Heat from a thin disc must reach a 6.35 mm water tube that stands upright through it, inside a vacuum trap. This piece sits against the disc's underside and takes the heat to the tube.

Datum: the tube's axis at the disc's underside, x away from the disc's centre.
- Two M3 × 5 screws at (0, ±7) come down through a 0.8 mm cover and the 0.8 mm disc and must hold in this piece.
- The cover's spring tongue, 4.5 mm wide, presses the tube toward +x with 12 to 58 N.
- The next disc's top face is 9.2 mm below; its own cover and screw heads stand 3.2 mm above that.
- It goes on from the side, since the tube is already in place.
- Dry ammonia and hydrogen chloride, 150 °C. 3200 a year.

Contact area matters most, so the block wraps half the tube: a milled seat of 3.175 mm radius, 5 mm high, touches π × 3.175 × 5 = 50 mm². The open side lets it slide on, and the tongue then presses the tube into the seat.

Five millimetres is about all the height there is. Of the 9.2 mm below the disc, the next cover and its screw heads take 3.2 mm, which leaves 1 mm clear. It also gives the M3 screws 3.4 mm of thread, so the block serves as their nut.

Two cheeks reach 4 mm past the tube's axis and open slightly, to 7 mm. They guide the block onto the tube and leave room for the tongue. Behind the seat 3.3 mm of metal remains.

The blank is laser cut from 304; the seat is milled to the tube's radius, and the holes are tapped in a jig.

CAD program (OpenSCAD, mm):

```openscad
// Saddle. The nut of a cover's two screws. It wraps half the water tube, and takes the heat from the underside of the disc

$fn = 96;

TUBE_D = 6.35;
TUBE_SLOT = 7;
COVER_W = 20;
COVER_SCREW_Y = 7;
SADDLE_H = 5;
SADDLE_BACK = 6.5;
SADDLE_CHEEK = 4;
PAN_D = 3;

module saddle_profile() {
    difference() {
        polygon([
            [SADDLE_BACK, -COVER_W / 2],
            [SADDLE_BACK, COVER_W / 2],
            [-SADDLE_CHEEK, COVER_W / 2],
            [-SADDLE_CHEEK, TUBE_SLOT / 2],
            [0, TUBE_D / 2],
            [0, -TUBE_D / 2],
            [-SADDLE_CHEEK, -TUBE_SLOT / 2],
            [-SADDLE_CHEEK, -COVER_W / 2]
        ]);
        circle(d = TUBE_D);
        for (y = [-COVER_SCREW_Y, COVER_SCREW_Y])
            translate([0, y]) circle(d = PAN_D);
    }
}

module saddle() {
    translate([0, 0, -SADDLE_H])
        linear_extrude(height = SADDLE_H)
            saddle_profile();
}

saddle();
```
